The little finger of a robot hand needs its lowest segment, one per hand, 200 a year. Datum: the knuckle pivot; x along it, away from the ring finger; y to the palm; z up the finger.

Below, it turns −3 to 87° on a fixed ear 7 mm wide, by a 3 mm shoulder screw with a 4.2 mm head and an M2 end. At z 38.5 the next segment's tongue, 7 mm wide, bends up to about 87° toward the palm. Its axle has an M4 × 0.5 thread at one end and a 3 mm plain shank.

A steel crank inside, 1.9 mm thick beside the ear and filling the +x palm corner up to z 22.4, brings up to 3.4 N m. Two screws with 2 mm shanks hold it at 45°, z 14.5 and 20.5. At the palm it reaches out to a 2.5 mm pin at (y 6.6, z 4.6), which a drive link 7 mm wide pulls and pushes. One link runs inside from (y −3.5, z 4.1) to (4.7, 41.1). Another starts on a 2 mm pin at (−4.8, 40.2).

The ring finger's side is at x −9.3. The fingertip takes 10 N, 80 mm up, and 8 N sideways.

A crank, a link and two joints have to fit into one finger bone, so I make it an oval sleeve, forked at both ends. It is 15.4 mm wide at the knuckle and about 15 mm deep, and stays 1.6 mm clear of the ring finger.

The hollow is off centre, from x −3.6 to 5.6, because the crank needs the +x side. At the back a window 11.2 mm wide, and at the palm an arch 10 mm wide, let the ear and the drive pass as the finger bends. The upper fork is slotted deeper at the palm, 12.6 mm below the axle against 8.4 mm, since the next segment folds that way.

6061 is enough: the wall by the crank is still 1.3 mm at the bottom of the side scoop, and thinnest under the screw heads, 0.9 mm at the pivot and 1.0 mm at the crank's two screws. These bear in reamed holes: 3.4 N m at 17.5 mm is 194 N, which at 45° puts 137 N on each 2 mm shank, or 70 MPa on the wall, and 6061-T6 yields at about 275 MPa. Milling from palm and back reaches all the slots. The hollow is closed all round from z 15.8 to 24, so it is milled from the lower end with an 8 mm cutter, and the link's 7 mm way above it is drilled from the upper end. The pivots are bored from one side. The axle's seat ends blind, so the side toward the ring finger stays smooth there; at the knuckle only the pivot's M2 thread comes through.

The model, in CadQuery:

```python
"""First segment short."""

import math
import cadquery as cq

FAR = 120  # a cut that runs right through
LENGTH = 38.5
TONGUE = 3.5  # half the width of a tongue, and of the bracket's ear
FORK = TONGUE + 0.1  # half the width of the fork that takes it
SHEET = 1.9  # links and cranks
PIN = 2
PIN_HEAD = (2.4, 0.5)
ANCHOR_SEAT = 5.4
PIN_LONG = 10.2
PIN_SUMP = 0.3
PIVOT = 3
PIVOT_PILOT = 1.2
PIVOT_HEAD = 4.2
PIVOT_SEAT = 6.5
PIVOT_SHANK = PIVOT_SEAT + FORK + PIVOT_PILOT
AXLE_THREAD = (4, 0.5)
AXLE_FLOOR = -5.7
SECOND_ANCHOR = (-4.8, 1.7)
CRANK_X = FORK + 0.1  # the inner face of the crank's side plate
CRANK_SCREWS, CRANK_SCREW_ANGLE, CRANK_SEAT = (14.5, 20.5), 45, 7.2  # their heights, how far round toward the palm they stand, and the radius at which their heads bear
FITTED = 2
WINDOW = CRANK_X + SHEET  # half the width of the knuckle's window at the back
WINDOW_FLOOR, WINDOW_CORNER = 1.4, 3.2
ARCH, ARCH_HIGH, ARCH_CORNER = 5, 12.2, 4.8  # the knuckle's opening toward the palm
PIVOT_BOSS = (3, 3.5)  # half the depth, and the height, of the pad inside the cheek that the knuckle's pivot screws into
CHEEK, LINK_BORE, LINK_BORE_AT, INNER_WALL = 5.3, 7, 1.4, 5.2
WINDOW_HIGH, BACK_SLOT, PALM_SLOT = 15.8, 8.4, 12.6  # the back window's height; how deep the top is slotted at back and palm
POCKET_PALM, POCKET_CORNER = 5.6, 4.1  # the hollow in a first segment
POCKET_BACK, POCKET_END = -6, 14.5  # its back, and its end under the upper pivot
SCOOP_RADIUS = 12
FIRST_SCOOP = 0.6
M1_6 = (1.6, 0.35, 3, 1.1)
M2 = (2, 0.4, 3.8, 1.3)


def section(z, half, back, palm, fullness):
    """A rounded outline at height z. Fullness: 2 is an ellipse, 5 nearly square."""
    middle, deep = (palm + back) / 2, (palm - back) / 2
    points = []
    for k in range(32):
        c, s = math.sin(math.tau * k / 32), -math.cos(math.tau * k / 32)
        r = (abs(c) ** fullness + abs(s) ** fullness) ** (-1 / fullness)
        points.append(cq.Vector(half * r * c, middle + deep * r * s, z))
    edge = cq.Edge.makeSpline(points, periodic=True, parameters=list(range(33)))
    return cq.Wire.assembleEdges([edge])


def limb(rows, fullness):
    """A smooth body through rows of z, half the width, back and palm."""
    return cq.Workplane(obj=cq.Solid.makeLoft([section(*row, fullness) for row in rows]))


def tangent(a, ra, b, rb):
    """The ends of the line drawn tight round two circles that are listed counter-clockwise."""
    turn = math.atan2(b[1] - a[1], b[0] - a[0]) - math.acos((ra - rb) / math.dist(a, b))
    c, s = math.cos(turn), math.sin(turn)
    return (a[0] + ra * c, a[1] + ra * s), (b[0] + rb * c, b[1] + rb * s)


def seated_hole(seat, diameter, head, depth, play=0.15):
    """A hole along x that starts at the seat of a head, and the room for that head."""
    shank = cq.Workplane("YZ", origin=seat).circle(diameter / 2).extrude(-depth)
    room = cq.Workplane("YZ", origin=seat).circle(head / 2 + play).extrude(8)
    return shank.union(room)


def fork_slot(bottom, y0=-FAR, y1=FAR):
    """A round-bottomed slot, open at the top, between two depths."""
    return (
        cq.Workplane("XZ", origin=(0, y0, 0))
        .moveTo(-FORK, FAR)
        .lineTo(-FORK, bottom + FORK)
        .threePointArc((0, bottom), (FORK, bottom + FORK))
        .lineTo(FORK, FAR)
        .close()
        .extrude(-(y1 - y0))
    )


def scoop(x, low, high, deep):
    """The barrel that hollows a segment's side, which lies at x, between two heights."""
    over = 1.3
    reach, rise = over * (high - low) / 2, over**2 * deep
    return (
        cq.Workplane("YZ", origin=(x + math.copysign(SCOOP_RADIUS - deep, x), 0, (low + high) / 2))
        .moveTo(0, -reach)
        .lineTo(SCOOP_RADIUS - rise, -reach)
        .threePointArc((SCOOP_RADIUS, 0), (SCOOP_RADIUS - rise, reach))
        .lineTo(0, reach)
        .close()
        .revolve(360, (0, 0, 0), (0, 1, 0))
    )


def opening(half, high, corner, y0, y1, boss=False):
    """An arch over the knuckle; with boss, it leaves the pad inside the -x cheek."""
    foot = [(-half, PIVOT_BOSS[1] + 2.5), (-FORK, PIVOT_BOSS[1]), (-FORK, -FAR)] if boss else [(-half, -FAR)]
    return (
        cq.Workplane("XZ", origin=(0, y0, 0))
        .polyline([(half, -FAR), (half, high), (-half, high), *foot])
        .close()
        .extrude(-(y1 - y0))
        .edges("|Y and >Z")
        .fillet(corner)
    )


rows = [
    (-6, 7.7, -7.3, 7.2),
    (9, 7.7, -7.6, 7.6),
    (LENGTH - 17, 7.4, -7.6, 7.5),
    (LENGTH - 4, 7.6, -7.5, 7.4),
    (LENGTH + 8, 7.5, -7.3, 7.2),
]

# the outline seen from the side, in (y, z)
back_start, back_end = tangent((-6, 5), 3, (0, 0), CHEEK)
palm_start, palm_end = tangent((0, 0), CHEEK, (6, 13), 3)
sides = (
    cq.Workplane("YZ")
    .moveTo(-9, LENGTH + 3.6)
    .lineTo(-9, 5)
    .tangentArcPoint(back_start, relative=False)
    .lineTo(*back_end)
    .tangentArcPoint(palm_start, relative=False)
    .lineTo(*palm_end)
    .tangentArcPoint((9, 13), relative=False)
    .lineTo(9, LENGTH - 4)
    .lineTo(-0.7, LENGTH + 5.7)
    .lineTo(-5.5, LENGTH + 5.7)
    .close()
    .extrude(FAR, both=True)
    .edges("|X and >Z")
    .fillet(4)
)

# the hollow, from above
hollow = (
    cq.Workplane("XY")
    .box(WINDOW + FORK, POCKET_PALM - POCKET_BACK, FAR + LENGTH - POCKET_END, centered=False)
    .edges("|Z")
    .fillet(POCKET_CORNER)
    .translate((-FORK, POCKET_BACK, -FAR))
)

segment = limb(rows, 2.8).intersect(sides)
for way in (-1, 1):
    segment = segment.cut(scoop(way * 7.5, 8, LENGTH - 6, FIRST_SCOOP))

segment = (
    segment
    .cut(opening(ARCH, ARCH_HIGH, ARCH_CORNER, 0, FAR, boss=True))
    .cut(opening(ARCH, ARCH_HIGH, ARCH_CORNER, PIVOT_BOSS[0], FAR))
    .cut(opening(WINDOW, WINDOW_HIGH, WINDOW_CORNER, -FAR, WINDOW_FLOOR, boss=True))
    .cut(opening(WINDOW, WINDOW_HIGH, WINDOW_CORNER, -FAR, -PIVOT_BOSS[0]))
    .cut(fork_slot(LENGTH - BACK_SLOT))
    .cut(hollow)
    .cut(fork_slot(LENGTH - PALM_SLOT, -INNER_WALL, FAR))
)

# the second anchor's pin
anchor = (ANCHOR_SEAT, SECOND_ANCHOR[0], LENGTH + SECOND_ANCHOR[1])
segment = segment.cut(seated_hole(anchor, PIN, PIN_HEAD[0], PIN_LONG + PIN_SUMP, play=0.1))

# the link's way
segment = segment.cut(
    cq.Workplane("XY", origin=(0, LINK_BORE_AT, LENGTH - POCKET_END - 1)).circle(LINK_BORE / 2).extrude(LENGTH)
)

# the pivot: the reamed way of the shank, whose floor it bears on, and the thread beyond
pivot = (PIVOT_SEAT, 0, 0)
segment = segment.cut(seated_hole(pivot, PIVOT, PIVOT_HEAD, PIVOT_SHANK))
segment = segment.cut(cq.Workplane("YZ", origin=pivot).circle(M2[0] / 2).extrude(-FAR))

# the axle: the thread in the near cheek, and the blind reamed seat in the far one
axle = (0, 0, LENGTH)
segment = segment.cut(cq.Workplane("YZ", origin=axle).circle(AXLE_THREAD[0] / 2).extrude(FAR))
segment = segment.cut(cq.Workplane("YZ", origin=axle).circle(PIVOT / 2).extrude(AXLE_FLOOR))

# the crank's screws
for z in CRANK_SCREWS:
    screw = seated_hole((CRANK_SEAT, 0, z), FITTED, M1_6[2], 2)
    segment = segment.cut(screw.rotate((0, 0, 0), (0, 0, 1), CRANK_SCREW_ANGLE))

result = segment
```
